Inside the force coil of an analytical balance, this piece gathers the flux from the top of a disc magnet, 24 mm in diameter, and sends it outward across a ring-shaped gap. Heights count from the magnet's top face. The steel pot around it has a 32 mm bore and ends at 7 mm. The coil hangs in the gap between 0.5 and 6.5 mm, on a former with a 27 mm bore that is closed above at 8 mm; it moves 0.2 mm up and down and must never touch. The gap needs about 0.34 T, evenly all round, so the piece has to sit centred on the magnet. Rooms are at 5 to 40 °C. Yearly need: 3,000.

Flux needs soft magnetic steel, and a plain round shape suits turning, so this is free-cutting steel, nickel-plated against rust.

The diameter is 26 mm, which leaves 0.5 mm to the former all round. The piece is 8 mm high and reaches from 1 mm below the magnet's face to 7 mm above it, level with the pot's rim. It therefore overlaps the coil by 1.5 mm below and 0.5 mm above, more than the coil's 0.2 mm movement, and stays 1 mm under the former's roof.

The lowest millimetre is a recess of 24.1 mm diameter that fits over the magnet and centres the pole within 0.05 mm.

The steel is far from saturated: 0.34 T over the rim's 653 mm² is 0.49 T over the magnet's 452 mm², leakage aside.

The part in build123d (millimetres):

```python
"""Pole, recess down. z = 0 is its lower edge, 1 mm below the magnet's top face."""

from build123d import *

POLE_D = 26
POLE_H = 8
RECESS_D = 24.1
RECESS = 1
ADD = Mode.ADD


def outline(corners, inset=0):
    """A sketch through corners (u, v) or (u, v, radius)."""
    with BuildSketch() as sketch:
        with BuildLine():
            Polyline(*[c[:2] for c in corners], close=True)
        make_face()
        for u, v, r in (c for c in corners if len(c) == 3 and c[2]):
            fillet(sketch.vertices().sort_by_distance((u, v, 0))[0], r)
        if inset:
            offset(amount=-inset, kind=Kind.INTERSECTION)
    return sketch.sketch


def turned(profile, mode=ADD):
    """Revolves corners (r, z) about z."""
    revolve((Plane.XZ * outline(profile)).faces(), Axis.Z, mode=mode)


POLE_ROOM = [(RECESS_D / 2, 0), (RECESS_D / 2, RECESS)]
profile = [(0, POLE_H), (POLE_D / 2, POLE_H), (POLE_D / 2, 0), *POLE_ROOM, (0, RECESS)]

with BuildPart() as piece:
    turned(profile)

result = piece.part
```
